Needed: the final gear of a steering servo, 10,000 a year, as light as its load allows. It turns the output shaft and carries the pin that ends the steering travel.

Heights are from its lower face.

- Driven by a hardened 9-tooth pinion: module 0.4, profile shift 0.35, 9.94 mm away, toothed from -0.1 to 5.0 mm. The ratio is 40:9.
- Seated on a shaft's flange and hexagon, 6.6 mm across flats with corners rounded to 7.3 mm, 4.5 mm high. It must not turn or creep on it.
- A 2 mm hardened pin, 6 mm long, stands 5.9 mm from the axis, opposite the pinion at neutral. It must project 2 mm above the wheel.
- The case leaves a radius of 8.95 mm.
- At stall: 1.18 N m at the shaft, or 200 N on the pin when it meets its stop.

A stall puts 1.18 / 0.008 = 148 N on one mesh. With 40 teeth of module 0.4 on a 4.5 mm face and a form factor of 0.39, the roots see 148 / (4.5 x 0.4 x 0.39) = 211 MPa. Aluminium 7075-T6 yields near 500, so its roots would hold.

Its flanks would not. At the pitch point they are curved to radii of 0.69 and 3.05 mm, and 157 N presses them together over 4.5 mm. With a combined modulus of 59,000 MPa for steel on aluminium, the contact pressure would be sqrt(157 / 4.5 x 59,000 x (1 / 0.69 + 1 / 3.05) / pi) = 1,080 MPa. This aluminium starts to yield under the surface at about 1.8 x 500 = 900 MPa, so it would be 20% over at stall.

The wheel is therefore of steel 42CrMo4, hardened to 40 HRC. Steel on steel, at 115,000 MPa, sees 1,510 MPa, and this steel takes about 1.8 x 1,100 = 1,980. Where one pair of teeth first takes the whole load, the radii are 0.44 and 3.31 mm and the pressure is 1,820 MPa, which it still takes. The wheel weighs 5.6 g, where aluminium would weigh 2.0 g.

The wheel is hobbed from bar already hardened, so that no later heat shifts its fits. It needs no anodising, so its teeth are cut only 0.01 mm thin, for backlash. It measures 16.8 mm over the tips, which leaves 0.55 mm to the case.

The hexagonal hole carries the torque on its flats. It is wire-cut, with corners of 7.28 mm that grip the shaft's by 0.02 mm, for steel gives less in a press than aluminium. A bevel at the lower face starts the press. Its mouth is 7.5 mm wide, so that the hard edge doesn't shave the shaft's corners, and stays within the shaft's 8 mm flange. The stop pin's hole, 1.995 mm for the same light press, goes right through, and the pin sits 4 mm deep in it.

The part in CadQuery (millimetres):

```python
"""Output wheel, of steel 42CrMo4 at 40 HRC."""

import math
import cadquery as cq

output_wheel = (0.4, 40, 0)
cut_backlash = 0.01  # off each cut tooth
edge_break = 0.1
output_t = 4.5
hub_flats = 6.6
hub_d = 7.3
hub_grip = 0.02  # steel on steel
stop_r = 5.9
stop_seat_d = 1.995


def tip_d(gear):
    return gear[0] * (gear[1] + 2 + 2 * gear[2])


def polar(r, angle):
    return r * math.cos(math.radians(angle)), r * math.sin(math.radians(angle))


def teeth(gear, thinner, pressure_angle=20):
    """Involute teeth, the first on +X."""
    module, count, shift = gear
    angle, pitch = math.radians(pressure_angle), module * count / 2
    base, root, tip = pitch * math.cos(angle), pitch - module * (1.25 - shift), tip_d(gear) / 2
    thick = module * (math.pi / 2 + 2 * shift * math.tan(angle)) - thinner

    def flank(r, side, turn):
        roll = math.acos(min(base / r, 1))
        half = math.degrees(thick / (2 * pitch) + math.tan(angle) - angle - math.tan(roll) + roll)
        return polar(r, turn + side * half)

    foot = max(base, root)
    middle = foot + 0.4 * (tip - foot)
    outline = cq.Workplane("XY").moveTo(*flank(root, -1, 0))
    for k in range(count):
        turn = 360 * k / count
        if foot > root:
            outline = outline.lineTo(*flank(foot, -1, turn))
        outline = (
            outline.threePointArc(flank(middle, -1, turn), flank(tip, -1, turn))
            .threePointArc(polar(tip, turn), flank(tip, 1, turn))
            .threePointArc(flank(middle, 1, turn), flank(foot, 1, turn))
        )
        if foot > root:
            outline = outline.lineTo(*flank(root, 1, turn))
        outline = outline.threePointArc(
            polar(root, turn + 180 / count), flank(root, -1, turn + 360 / count)
        )
    return outline.close()


def hub(d, height):
    return (
        cq.Workplane("XY")
        .polygon(6, hub_flats / math.cos(math.radians(30)))
        .extrude(height)
        .intersect(cq.Workplane("XY").circle(d / 2).extrude(height))
    )


wheel = (
    teeth(output_wheel, cut_backlash)
    .extrude(output_t)
    .cut(hub(hub_d - hub_grip, output_t))
    .cut(cq.Solid.makeCone(hub_d / 2 + edge_break, hub_flats / 2, (hub_d - hub_flats) / 2 + edge_break))  # clears the shaft's corners
)
stop_seat = cq.Workplane("XY").center(0, stop_r).circle(stop_seat_d / 2).extrude(output_t)

result = wheel.cut(stop_seat)
```
